When a module is unlocked it must move out at least 0.5 mm by itself, or it locks again. This part does that for three bays, 14 wide, at x 0 and ±14.25. Datum: y = 0 at the mouth, z = 0 2.05 under the board's face.
- Module's rear face: y 47.1 locked, 47.3 pushed home; it covers z 2.7 to 11.1.
- Push per module when locked: 11.5 to 22 N.
- Connector in each bay: 11.2 wide, y 38.4 to 47.6, top at z 7.45.
- Rear wall's inner face: y 48.8. Side walls: x ±21.25. The roof's bend starts at z 11.2.
- Partitions, 0.25 thick, at x ±7.125: rear edges at y 48.55; below z 4.2 they run on through the wall.

Quantity: 200,000 a year, −55 to 105 °C.

Only 0.25 is free behind the partitions, so one strip of 301 spring steel, 0.23 thick, serves all three bays. A bar lies along the rear wall on top of the partitions' tails, and two short posts stand behind the partitions, which trap it without any fastener.

In each bay a stem carries two wings, bent 22.5° forward to y 46.4. A locked module presses them by 0.72. Each wing tapers from 5.05 high to 1.0 to even out the stress, so its stiffness is about 2.2EI/L³ = 13 N/mm, with a lever L of 5.5 from root to contact. That gives 19 N a pair with a rigid root. The stem bends too, which brings it down to about 16 N, and the rear wall gives a little; I expect 12 to 16 N, to be tested.

The lower edge climbs from z 6.1 to 7.7 before the wing reaches over the connector.

With the module pushed home the root sees about 1,230 MPa, or 1,470 MPa if the stem did not bend, so the strip must be fully spring hard. It is formed in a progressive die, with the wings along the rolling direction and bend radii of four thicknesses.

CAD program (CadQuery, mm):

```python
"""Kick-out spring."""

from math import cos, radians, sin
import cadquery as cq

PORT_W, PORT_H, PORT_L = 14, 8.95, 48.8
T, R = 0.25, 0.3  # the cage's sheet, and the corner radius of the bar and posts
PITCH = PORT_W + T
BAYS = (-PITCH, 0, PITCH)
DIVIDERS = (-PITCH / 2, PITCH / 2)
SIDE = 1.5 * PITCH + T / 2  # outer face of a side wall
BOARD = 2.05  # face of the host board
FLOOR = BOARD + 0.5
CEILING = FLOOR + PORT_H
TOP = CEILING + T
PLAY = 0.1
SEAM = 0.02  # between the bar and the partitions' tails
TAIL_TOP = 4.2
KICK_T, KICK_BAR, KICK_HALF = 0.23, (TAIL_TOP + SEAM, 5.7), SIDE - T - PLAY  # its bar lies on the dividers' tails
KICK_STEM, KICK_POST = 1, 8.5  # its posts are shut in between the dividers and the rear wall
WING_TOP, WING_KNEE = 11.15, 0.4  # the knee's share of the length
WING_ROOT, WING_MIDDLE, WING_TIP = (6.1, WING_TOP), (7.7, WING_TOP), (9, 10)  # lower and upper edge at root, knee and tip
WING_L, WING_LIP = 5.3, 0.3  # the sloping part, and the straight end after it
WING_ANGLE = 22.5
WING_R = 4 * KICK_T


def patch(u0, u1, v0, v1, r=0):
    """A rectangle of sheet between its edges, in x and z."""
    sheet = (
        cq.Workplane("XZ", origin=(0, PORT_L, 0))
        .center((u0 + u1) / 2, (v0 + v1) / 2)
        .rect(u1 - u0, v1 - v0)
        .extrude(KICK_T)
    )
    return sheet.edges("|Y").fillet(r) if r else sheet


def kick_bar():
    """In x and z, with a stem in each bay and a post behind each divider."""
    bar = patch(-KICK_HALF, KICK_HALF, *KICK_BAR, R)
    for x in BAYS:
        bar = bar.union(patch(x - KICK_STEM / 2, x + KICK_STEM / 2, KICK_BAR[1], WING_TOP))
    for x in DIVIDERS:
        bar = bar.union(patch(x - KICK_STEM / 2, x + KICK_STEM / 2, KICK_BAR[0], KICK_POST, R))
    return bar


def wing_outline(bend, slope, end):
    """From the stem outward. It tapers along the straight part, which begins after the first bend."""
    rows = list(zip((0, bend, bend + WING_KNEE * slope, bend + slope, end), (WING_ROOT, WING_ROOT, WING_MIDDLE, WING_TIP, WING_TIP)))
    points = [(u, low) for u, (low, _) in rows] + [(u, high) for u, (_, high) in reversed(rows)]
    return cq.Workplane("XZ").polyline(points).close()


rise = radians(WING_ANGLE)
run, drop = sin(rise), 1 - cos(rise)  # of a bend, per unit of radius
outer = WING_R + KICK_T

# The strip starts inside the stem; the outline trims it at the root
wing = (
    cq.Workplane("XY")
    .moveTo(-KICK_STEM / 2, PORT_L)
    .hLine(KICK_STEM / 2)
    .tangentArcPoint((outer * run, -outer * drop))
    .line(WING_L * cos(rise), -WING_L * sin(rise))
    .tangentArcPoint((WING_R * run, -WING_R * drop))
    .hLine(WING_LIP)
    .vLine(-KICK_T)
    .hLine(-WING_LIP)
    .tangentArcPoint((-outer * run, outer * drop))
    .line(-WING_L * cos(rise), WING_L * sin(rise))
    .tangentArcPoint((-WING_R * run, WING_R * drop))
    .hLine(-KICK_STEM / 2)
    .close()
    .extrude(TOP)
    .intersect(wing_outline((WING_R + KICK_T / 2) * sin(rise), WING_L * cos(rise), PORT_W / 2).extrude(-PORT_L))
)

kick = kick_bar()
for x in BAYS:
    right = wing.translate((x + KICK_STEM / 2, 0, 0))
    kick = kick.union(right).union(right.mirror("YZ"))

result = kick
```
